A cup carrier in an ice cream kiosk has an upright mast, 60 mm wide, and this part holds a sheet shield beside the cup; measure sideways from the mast's centreline, forward from its rear face and up from the carriage's underside. The mast's rear face has two M4 threads 20 mm to the left, at heights 237 and 257 mm, while the shield's flat back, to which this part is welded, stands 104 mm forward, from 41 to 83 mm left and from 134 to 316 mm high. Between them a lift arm reaching 44 mm to the left passes up to height 263 mm and must not touch; a customer's hand may push the shield sideways with 30 N at its front edge, 115 mm ahead of its back, in a zone that is wiped down daily. Yearly need: 200.

The stay has to pass round the lift arm, so a strip with two bends in opposite directions suits: one flange behind the mast, a web running forward, one flange on the shield's back. The web's inner face lies 50 mm from the centreline, 6 mm clear of the arm.

Sideways push decides the thickness. At the screws, 115 + 104 = 219 mm behind the hand, 30 N gives 6,570 N mm. A strip 50 mm high and 3 mm thick, less two 4.5 mm holes, has a section modulus of 61.5 mm³, so it sees 107 MPa, about half the yield of 304.

The front flange is 30 mm wide with its bend, and its flat lies wholly on the shield. The rear one ends 10 mm from the centreline and has two 4.5 mm holes. It is laser-cut and bent with 3 mm inside radii; stainless stands the daily wiping without paint.

The model, in FreeCAD:

```python
"""Shield stay.

x runs to the right from the mast's centreline, y back from a line 38 mm ahead of the mast's rear face, z up from the carriage's underside.
"""

import math
import FreeCAD as App
import Part
from FreeCAD import Vector

CLEAR = {3: 3.4, 4: 4.5, 5: 5.5, 6: 6.6, 8: 9, 10: 11}  # clearance holes
POCKET_Y = (13, 174)
STAY_X, STAY_Z, STAY_T = -50, (228, 278), 3
LIFT_Y = 240
MAST_Y = (28, 38)
BACK = Vector(0, 1, 0)


def length(span):
    return span[1] - span[0]


def arc(centre, r, start, end):
    """Start, middle and end of an arc between two angles in degrees."""
    angles = [math.radians(a) for a in (start, (start + end) / 2, end)]
    return [centre + Vector(r * math.cos(a), r * math.sin(a), 0) for a in angles]


def outline(ends):
    """A closed face through single points and three-point arcs, joined by straight lines."""
    edges = []
    for e, f in zip(ends, ends[1:] + ends[:1]):
        if len(e) == 3:
            edges.append(Part.Arc(*e).toShape())
        edges.append(Part.LineSegment(e[-1], f[0]).toShape())
    return Part.Face(Part.Wire(edges))


def bore(shape, places, d, depth):
    """A hole under each fastener's seat, to depth below it."""
    return shape.cut([Part.makeCylinder(d / 2, depth, p, BACK * -1) for p in places])


STAY_SCREWS = [Vector(-20, MAST_Y[1] + STAY_T, z) for z in (STAY_Z[0] + 9, STAY_Z[1] - 21)]

front, rear = POCKET_Y[1] - LIFT_Y, MAST_Y[1]
z = STAY_Z[0]

# Bends have an inside radius of STAY_T
inside, outside = STAY_T, 2 * STAY_T
front_bend = Vector(STAY_X - outside, front + outside, z)
rear_bend = Vector(STAY_X + inside, rear - inside, z)

section = outline([
    [Vector(STAY_X - 30, front, z)],
    arc(front_bend, outside, 270, 360),
    arc(rear_bend, inside, 180, 90),
    [Vector(-10, rear, z)],
    [Vector(-10, rear + STAY_T, z)],
    arc(rear_bend, outside, 90, 180),
    arc(front_bend, inside, 360, 270),
    [Vector(STAY_X - 30, front + STAY_T, z)],
])
stay = section.extrude(Vector(0, 0, length(STAY_Z)))
stay = bore(stay, STAY_SCREWS, CLEAR[4], STAY_T)

result = stay
Part.show(result)
```
